When a robot's lower arm leans too far back, a steel lug on it must meet a fixed stop inside the turret's cheek. This is the fixed half. Positions count from the shoulder axis, backward and upward.

- The cheek is a 46 mm iron wall with two reamed 16 mm holes, at 296 and 240 mm back, both 6 mm up.
- A urethane pad of 90 × 20 × 12 mm is bonded on top of the stop, centred 266.5 mm back. Its underside lies 28 mm up.
- The lug lands flat on the pad from 231 to 286 mm back, pressing downward. At the middle of that, the drive's peak of 20 kN·m gives 20 / 0.258 = 77.5 kN.
- Screw heads on the arm pass 28 mm from the cheek.
- 150 are needed each year.

All of the 77.5 kN goes down into two holes in the cheek, so the stop is a plain block between pad and screws. I cut it by laser from 20 mm C45 plate, then drill and tap it in a jig. It is zinc-plated.

The plate is 97 × 48 mm. Its length carries the 90 mm pad with a little to spare, and its 20 mm thickness matches the pad's width and leaves 8 mm to the passing screw heads.

Two M16 screws come through the cheek's reamed holes and thread 19 mm into the plate. They take the blow in shear, at worst across the thread. The lug presses nearer to the front screw, which takes 77.5 × (296 − 258) / 56 = 52.6 kN, or 52,600 / 157 = 335 MPa. The plate bears on it with 52,600 / (16 × 19) = 173 MPa. Screws of class 12.9 shear at about 0.6 × 1,200 = 720 MPa, and C45 yields at about 300 MPa, so both hold. Above each thread 14 mm of steel remains under the pad.

The model, in CadQuery:

```python
"""Arm stop. x runs forward and y up, with the shoulder axis at (400, 920); the face at z = 20 lies on the cheek."""

import cadquery as cq

ARM_STOP_SCREWS = [(104, 926), (160, 926)]
ARM_STOP_TOP = 948

x0, y0, x1 = 85, 900, 182
t = 20

result = (
    cq.Workplane("XY")
    .moveTo(x0, y0)
    .lineTo(x1, y0)
    .lineTo(x1, ARM_STOP_TOP)
    .lineTo(x0, ARM_STOP_TOP)
    .close()
    .extrude(t)
    .edges("|Z")
    .fillet(3)
    .faces(">Z")
    .workplane(origin=(0, 0, t))
    .pushPoints(ARM_STOP_SCREWS)
    .hole(16)
)
```
